Each motor pod on our spraying drone closes round the end of an arm, and the opening there needs a collar to keep spray mist out. Four go on each aircraft, 2,000 a year.

The arm is a drawn aluminium tube, 35 mm outside. The pod has an upper and a lower shell, which meet at the level of the tube's axis and leave a round mouth of 39.4 mm. Take the outer face of the pod's end wall, at that level, as datum. The wall is 1.5 mm thick there, and leans up to 0.5 mm into the pod at the top and bottom of the mouth.

The collar goes onto the tube before the shells close. It carries no load beyond vibration, but must not wander along the arm.

Since the shells close after the collar is on the tube, they can hold it themselves. A groove round the collar takes the edge of the mouth, and no screw or glue is needed.

The groove is 39 mm across, 0.2 mm under the mouth on each side. It runs from 0.2 mm outside the datum to 2.7 mm inside, which takes the 1.5 mm wall and its lean. The lip inside the pod is 42 mm across and 2 mm wide. The flange outside is 43 mm. Both overlap the mouth, so mist has no straight way in between collar and shells.

A 35.3 mm bore slides over the tube and leaves 1.85 mm of wall under the groove. From 8 to 22 mm outside the pod the collar is raised to 49 mm, with a 1.2 mm chamfer at its end.

It is turned from acetal tube in one chucking.

The model, in CadQuery:

```python
"""Pod collar."""

import cadquery as cq

TUBE_D = 35
COLLAR_D, COLLAR_ROOT, COLLAR_NECK, COLLAR_RING = 49, 43, 39, (8, 22)   # the raised ring lies so far from the pod
POD_WALL = 1.5

COLLAR_GROOVE, COLLAR_L = (-0.2, POD_WALL + 1.2), COLLAR_RING[1]
COLLAR_OUT = [(COLLAR_ROOT / 2 - 0.5, COLLAR_GROOVE[1] + 2), (COLLAR_ROOT / 2 - 0.5, COLLAR_GROOVE[1]), (COLLAR_NECK / 2, COLLAR_GROOVE[1]), (COLLAR_NECK / 2, COLLAR_GROOVE[0]),
              (COLLAR_ROOT / 2, COLLAR_GROOVE[0]), (COLLAR_ROOT / 2, -COLLAR_RING[0]), (COLLAR_D / 2, -COLLAR_RING[0]), (COLLAR_D / 2, 1.2 - COLLAR_L), (COLLAR_D / 2 - 1.2, -COLLAR_L)]
COLLAR_BORE = TUBE_D + 0.3

result = (
    cq.Workplane("XZ")
    .polyline([(COLLAR_BORE / 2, COLLAR_OUT[0][1]), *COLLAR_OUT, (COLLAR_BORE / 2, -COLLAR_L)])
    .close()
    .revolve(360, (0, 0, 0), (0, 1, 0))
)
```
